The suspension arms of a small rover must swing freely on screws that are fully tightened. Design the axle that makes this possible.

An M3 screw clamps it between the screw's head and a lock nut. Outward from the nut's face come 5.8 mm of printed plastic that has to grip the axle, a 0.8 mm washer with a 4.3 mm bore, and the swinging arm, 10 mm thick. The arm must never be pinched, yet should not rattle. Both plastic pieces will be reamed to suit whatever diameter you choose.

At worst the wheels push up with 10 N, 36 mm out from the face of the gripping piece. Dry sand gets in and nobody will oil it. There are four in each rover, so 200 a year.

A tube does it: the screw pulls metal on metal, and the arm turns on the outside. The length is the stack plus play, 5.8 + 0.8 + 10 + 0.4 = 17 mm, which leaves 0.2 mm at each face of the arm.

The washer's bore allows just over 4 mm outside, and the screw needs 3 mm inside. Stock brass tube of 4 x 0.45 mm fits both, with a 3.1 mm bore. It only has to be sawn to length, with no turning.

The bending moment at the gripping face is 10 x 36 = 360 N·mm. The tube's section modulus is 4.0 mm³, so the stress is 90 MPa, which hard-drawn brass carries well. The screw inside is not counted.

Brass runs dry against plastic and doesn't rust.

CAD program (OpenSCAD, mm):

```openscad
// Pivot sleeve. Hard-drawn brass tube, 4 x 0.45, down from the screw's head.

$fn = 96;

PIVOT_D = 4;
PIVOT_WALL = 0.45;
PIVOT_L = 17;
eps = 0.01;

module sleeve(length = PIVOT_L) {
    translate([0, 0, -length])
        difference() {
            cylinder(d = PIVOT_D, h = length);
            translate([0, 0, -eps])
                cylinder(r = PIVOT_D / 2 - PIVOT_WALL, h = length + 2 * eps);
        }
}

sleeve();
```
